This conductor takes 1,250 A, and 25 kA for 4 s, from the middle phase's breaker contact to its busbar in a 24 kV cabinet; 600 are needed a year. Measured from the point where the contact's axis meets the conductor's front face, a 49 mm contact with an M16 screw sits at zero, the housing lets the conductor out upward through a slot of 83 × 13 mm that ends 160 mm up, and the 80 mm high busbar's front face lies 353 mm behind, its middle 440 mm up, with four 13.5 mm holes on a 40 mm square. Two other phases' busbars cross the way and need 180 mm of air: one has its top edge 80 mm up, 353 to 363 mm behind, the other its lower edge 400 mm up, 10 to 20 mm behind.

The route decides this part. A level run would need its underside at 80 + 180 = 260 mm to clear the lower busbar and its top at 400 − 180 = 220 mm to clear the upper one, which is impossible. So the bar slants: it rises 100 mm over 343 mm and passes the two busbars at about 192 and 198 mm.

It is round-edged 80 × 10 mm copper, which carries 1,250 / 800 = 1.6 A/mm². Two bends with a 10 mm inside radius shape it. The first starts about 12 mm above the slot, so the part inside the housing stays straight.

The lower end has a 17.5 mm hole for the contact's screw, and the upper end laps the busbar's full 80 mm height with four 13.5 mm holes. Between the tinned joints it has 1 mm of epoxy, which still leaves 0.5 mm of play in the slot.

CAD program (build123d, mm):

```python
"""Middle branch. Slants between the other two busbars."""

from math import atan2, cos, degrees, dist, radians, sin
from build123d import *

WIDTH = 1000
SHEET = 2
THICK = 3
PARTITION_Y = 830  # front face of the main partition
SEAM_Y = PARTITION_Y + SHEET  # its rear face, where the side walls meet
POLE_PITCH, ARM_PITCH = 275, 310
PHASES = (-POLE_PITCH, 0, POLE_PITCH)
LOWER_Z = 1280
UPPER_Z = LOWER_Z + ARM_PITCH
BAR_W, BAR_T, BAR_EDGE, EARTH_W = 80, 10, 2, 40
BAR_HOLE, BAR_END, BAR_ACROSS = 13.5, (20, 60), 20  # DIN 43673 bar ends
BAR_TAIL = 30  # past a fixed contact's screw
BOX_Y = SEAM_Y + THICK  # the contact boxes' flanges lie on the contact plate
BOX_FLOOR = 247
BOX_CHIMNEY = 160
BRANCH_Y = BOX_Y + BOX_FLOOR - BAR_T  # front face of the bars that leave the boxes
BUSBAR_Y, BUSBAR_Z = (BRANCH_Y + 1.5 * BAR_T, 1430), (1630, 2030)  # the lower bushing just passes the corner of the neighbour's window
BUSBARS = ((BUSBAR_Y[1], BUSBAR_Z[0]), (BUSBAR_Y[1], BUSBAR_Z[1]), (BUSBAR_Y[0], BUSBAR_Z[1]))  # left phase first
BUSBAR_X = (PHASES[2] - BAR_W / 2 - WIDTH, PHASES[2] + BAR_W / 2)  # one pitch of the row and one lap
BUSBAR_JOGGLE = (90, 125)  # from the left end
SHELF_Z = 1243
CT_Y = 1385
CT_H = 280
CT_POST = 60
CABLE_BAR_Y, CABLE_PAD_Z = 1520, 780  # a lug's barrel, 90 long, ends 180 from the switch beam
EARTH_BAR_Y = 1688
EARTH_BAR_Z = 57
RISER_X, COLLECTOR_Z = -350, 735
EARTH_RAIL_X = -300
EARTH_RAIL_Y = 388
EARTH_RAIL_Z = 895
SWITCH_Y = 915
BEAM_TOP = -275
INSULATOR_Y = 325
INSULATOR_H = 225
KNIFE_Y = (-105, -59, -37, 35)
ARRESTER_H = 300
LINK_BOLT_Z = (60, 90)


def polar(radius, angle, centre=(0, 0)):
    return (centre[0] + radius * cos(radians(angle)), centre[1] + radius * sin(radians(angle)))


def heading(start, end):
    return degrees(atan2(end[1] - start[1], end[0] - start[0]))


def grid(us, vs):
    return [(u, v) for u in us for v in vs]


def both(size):
    return (-size, size)


LEFT_JOINT, MIDDLE_JOINT, RIGHT_JOINT = [(y - BAR_T / 2 - BRANCH_Y, z - UPPER_Z) for y, z in BUSBARS]  # of each branch with its busbar
DROPPER_END = (CT_Y - CT_POST - BRANCH_Y, SHELF_Z - CT_H - BAR_T - LOWER_Z)
CABLE_BAR_END = (CT_Y + CT_POST - CABLE_BAR_Y, SHELF_Z - CT_H - CABLE_PAD_Z)
RISER_FOOT, RISER_HEAD = EARTH_BAR_Y - SEAM_Y - BAR_T, [z - EARTH_BAR_Z - BAR_T for z in (COLLECTOR_Z, EARTH_RAIL_Z)]
LINK_BACK, LINK_STEP = CABLE_BAR_Y - SWITCH_Y - INSULATOR_Y, ARRESTER_H - INSULATOR_H
LINK_HOLES = [z - BEAM_TOP - INSULATOR_H for z in LINK_BOLT_Z]
BAR_PATHS = {  # along one face of each bent bar
    "Left branch": [(BAR_T, -BAR_TAIL), *grid((BAR_T, LEFT_JOINT[0] - BAR_T), [BOX_CHIMNEY + 30]), (LEFT_JOINT[0] - BAR_T, LEFT_JOINT[1] - BAR_W / 2)],
    "Middle branch": [(BAR_T, -BAR_TAIL), (BAR_T, BOX_CHIMNEY + 20), *[(MIDDLE_JOINT[0], MIDDLE_JOINT[1] + z) for z in (-2 * BAR_W, BAR_W / 2)]],
    "Dropper": [(0, BAR_TAIL), *grid((0, DROPPER_END[0] + BAR_END[0]), [DROPPER_END[1]])],
    "Cable bar": [(BAR_T, 0), *grid((BAR_T, CABLE_BAR_END[0] - BAR_END[0]), [CABLE_BAR_END[1]])],
    "Busbar": [(BAR_T / 2, BUSBAR_X[0]), (BAR_T / 2, BUSBAR_X[0] + BUSBAR_JOGGLE[0]), (-BAR_T / 2, BUSBAR_X[0] + BUSBAR_JOGGLE[1]), (-BAR_T / 2, BUSBAR_X[1])][::-1],
    "Earth riser": [(0, RISER_HEAD[1] + EARTH_W / 2), (0, 0), (RISER_FOOT + EARTH_W / 2, 0)],
    "Earth rail": [(EARTH_RAIL_Y - SEAM_Y, -BAR_T / 2), (BAR_T, -BAR_T / 2), (BAR_T, EARTH_RAIL_X - RISER_X + EARTH_W / 2)],
    "Earthing link": [(-KNIFE_Y[-1], 0), *grid([68], (0, LINK_STEP)), (LINK_BACK, LINK_STEP), (LINK_BACK, LINK_HOLES[1] + 15)],
}
CUT = Mode.SUBTRACT
WAYS = {"+x": (1, 0, 0), "-x": (-1, 0, 0), "+y": (0, 1, 0), "-y": (0, -1, 0), "+z": (0, 0, 1), "-z": (0, 0, -1)}
CLEARANCE = {4: 4.5, 5: 5.5, 6: 6.6, 6.4: 6.5, 8: 9, 10: 11, 12: 13.5, 16: 17.5}


def across(axis, at):
    """The sketch plane square to an axis. Its two coordinates are the other axes, in the order x, y, z."""
    return {"x": Plane.YZ.offset(at), "y": Plane.XZ.offset(-at), "z": Plane.XY.offset(at)}[axis]


def outline(*corners):
    """A face through corners (u, v), or (u, v, radius) where they are rounded."""
    with BuildSketch() as face:
        with BuildLine():
            Polyline(*[corner[:2] for corner in corners], close=True)
        make_face()
        for u, v, radius in (corner for corner in corners if len(corner) == 3 and corner[2]):
            fillet(face.vertices().sort_by_distance((u, v, 0))[0], radius)
    return face.sketch


def grown(span, by):
    return (span[0] - by, span[1] + by)


def discs(diameter, *centres):
    with BuildSketch() as face:
        with Locations(*(centres or [(0, 0)])):
            Circle(diameter / 2)
    return face.sketch


def folded(*path, t=SHEET, r=None):
    """The section of a folded sheet. The path runs along one face, with the metal on its left."""
    ways, r = [heading(a, b) for a, b in zip(path, path[1:])], r or t
    near, far = [path[0]], [polar(t, ways[0] + 90, path[0])]
    for corner, before, after in zip(path[1:], ways, ways[1:]):
        turn = (after - before + 180) % 360 - 180
        near.append((*corner, r + t if turn > 0 else r))
        far.append((*polar(t / cos(radians(turn / 2)), before + turn / 2 + 90, corner), r if turn > 0 else r + t))
    return outline(*near, path[-1], polar(t, ways[-1] + 90, path[-1]), *far[::-1])


def prism(sketch, axis, start, end, mode=Mode.ADD):
    """Extrudes a sketch along an axis, from start to end."""
    extrude(across(axis, min(start, end)) * sketch, amount=abs(end - start), dir=WAYS["+" + axis], mode=mode)


def live_bar(*path):
    with BuildPart(mode=Mode.PRIVATE) as bar:
        prism(folded(*path, t=BAR_T), "x", *both(BAR_W / 2))
        rims = [edge for side in bar.faces().filter_by(Axis.X) for edge in side.edges()]
        fillet([edge for edge in rims if min(dist(tuple(edge @ 0.5)[1:], end) for end in (path[0], path[-1])) > BAR_T], BAR_EDGE)
    add(bar.part)


def box_bar(*path):
    """A bar whose first end lies under a fixed contact."""
    live_bar(*path)
    prism(discs(CLEARANCE[16]), "y", 0, BAR_T, CUT)


def joint_holes(y, z):
    prism(discs(BAR_HOLE, *grid(both(BAR_ACROSS), grown((z, z), BAR_ACROSS))), "y", y - BAR_T, y, CUT)


with BuildPart() as bar:
    box_bar(*BAR_PATHS["Middle branch"])
    joint_holes(*MIDDLE_JOINT)

result = bar.part
```
